Design the large gear that turns the lower rotor of a small flying toy at one ninth of motor speed. Heights are from the underside of its teeth. The pinion has 8 teeth, module 0.3, 20°, shift +0.3; its axis is 12.00 mm away and it spans -2.45 to +2.15 mm. The rotor's steel tube, 2 mm outside and 1.4 mm inside, starts at +0.45 mm; half its wall is cut away over the first 1.6 mm. A 1.2 mm shaft runs through the middle the other way and needs a bearing here. Thrust washers lie at -1.95 mm below and +4.45 mm above, and the lower one needs 0.3 mm of float. A fixed wall lies at +2.3 mm over the pinion. Torque is 2.55 mN m in hover and 13.5 mN m in a jam; lift reaches 0.5 N. Mass matters. Yearly need: 200,000.

Nine times 8 gives 72 teeth, and a shift of -0.3 keeps the centre distance at 12 mm. A jam loads the teeth with 13.5 / 10.8 = 1.25 N, so a 1.5 mm face is enough. I mould it in acetal, which also serves as the shaft's bearing.

To save mass, the web is 0.8 mm thick and has five 5.8 mm holes.

The 4 mm hub runs from -1.65 to +4.45 mm and does three jobs:

- Its lower 2.1 mm is bored 1.3 mm, as the running bearing for the shaft.
- Above that, a 1.95 mm seat, 4 mm deep, grips the tube, which stops on the floor.
- A half-round key stands in the cut-away half of the tube. In a jam one edge of the wall carries 13.5 / 0.85 = 16 N on 0.44 mm², or 36 MPa, even if the press fit carries nothing.

Its two ends bear on the washers.

The model, in CadQuery:

```python
"""Tube gear. Below the tube's seat, its hub is the lower bearing of the inner shaft."""

import math
import cadquery as cq

WALL = 0.85
PRESS = 0.05
CLOSE = 0.1
LEAD_IN = 0.3
TUBE_D, TUBE_BORE, SHAFT_D = 2, 1.4, 1.2
DOG_L = 1.6  # over this length half of the tube's wall is cut away, and the gear's key takes its place
GUIDE_L = 2.1
MODULE = 0.3
LARGE_TEETH = 72
SHIFT = 0.3
BACKLASH = 0.07
PRESSURE_ANGLE = 20
FACE, GEAR_WEB, GEAR_RIM_D, GEAR_HOLES, GEAR_HOLE_D, GEAR_HOLE_R = 1.5, 0.8, 19, 5, 5.8, 6
PINION_FLOOR = 0.6
GEAR_CLEAR = 0.5
END_FLOAT = 0.3
SHAFT_HUB_L = 2.8
TUBE_HUB_D = 4
TUBE_SEAT_L = 4
WASHER_T = 0.3
MOTOR_Z = 33.9
MOTOR_SHAFT_L = 5
PINION_Z = MOTOR_Z - MOTOR_SHAFT_L - PINION_FLOOR
SHAFT_GEAR_Z = PINION_Z - GEAR_CLEAR - 2 * END_FLOAT - FACE
TUBE_GEAR_Z = MOTOR_Z - WALL - GEAR_CLEAR - END_FLOAT - FACE
TUBE_HUB_Z = SHAFT_GEAR_Z + SHAFT_HUB_L + WASHER_T + END_FLOAT
TUBE_Z = TUBE_HUB_Z + GUIDE_L


def toothed(teeth, shift, backlash=0):
    """The outline of an involute spur gear with a tooth on +X."""
    angle, pitch = math.radians(PRESSURE_ANGLE), MODULE * teeth / 2
    base, root, tip = pitch * math.cos(angle), pitch - MODULE * (1.25 - shift), pitch + MODULE * (1 + shift)
    involute = lambda r: math.tan(a := math.acos(min(base / r, 1))) - a
    half = lambda r: (MODULE * (math.pi / 2 + 2 * shift * math.tan(angle)) - backlash) / (2 * pitch) + involute(pitch) - involute(r)
    point = lambda r, a: (r * math.cos(a), r * math.sin(a))
    middle, step = (base + tip) / 2, 2 * math.pi / teeth
    outline = cq.Workplane("XY").moveTo(*point(root, -half(root)))
    for i in range(teeth):
        a = i * step
        outline = (
            outline.threePointArc(point(middle, a - half(middle)), point(tip, a - half(tip)))
            .lineTo(*point(tip, a + half(tip)))
            .threePointArc(point(middle, a + half(middle)), point(root, a + half(root)))
            .threePointArc(point(root, a + step / 2), point(root, a + step - half(root)))
        )
    return outline.close()


def wheel():
    """Teeth, rim and web of a large gear."""
    recess = cq.Workplane("XY", origin=(0, 0, GEAR_WEB)).circle(GEAR_RIM_D / 2).extrude(FACE)
    holes = cq.Workplane("XY").polarArray(GEAR_HOLE_R, 0, 360, GEAR_HOLES).circle(GEAR_HOLE_D / 2).extrude(FACE)
    return toothed(LARGE_TEETH, -SHIFT, BACKLASH).extrude(FACE).cut(recess).cut(holes)


def tube_seat(length):
    """The room for an end of the tube, from the floor that it stops on to a flared mouth. On the side of +X a key is left standing."""
    grip = (TUBE_D - PRESS) / 2
    return (
        cq.Workplane("XZ")
        .polyline([(0, 0), (grip, 0), (grip, length - 0.5), (grip + LEAD_IN, length), (0, length)])
        .close()
        .revolve(360, (0, 0), (0, 1))
        .cut(cq.Workplane("XY").box(TUBE_D, TUBE_D, DOG_L, centered=(False, True, False)))
        .union(cq.Workplane("XY").circle(TUBE_BORE / 2).extrude(DOG_L))
    )


foot, floor, guide = TUBE_HUB_Z - TUBE_GEAR_Z, TUBE_Z - TUBE_GEAR_Z, (SHAFT_D + CLOSE) / 2
r, top = TUBE_HUB_D / 2, floor + TUBE_SEAT_L
hub = (
    cq.Workplane("XZ")
    .polyline([(0, foot), (r - 0.02, foot), (r, floor), (r - 0.05, top), (0, top)])
    .close()
    .revolve(360, (0, 0), (0, 1))
)
gear = (
    wheel()
    .union(hub)
    .cut(tube_seat(TUBE_SEAT_L).translate((0, 0, floor)))
    .cut(cq.Workplane("XY", origin=(0, 0, foot)).circle(guide).extrude(top - foot))
)
gear = gear.faces("<Z").edges(cq.selectors.RadiusNthSelector(0)).chamfer(0.2)

result = gear
```
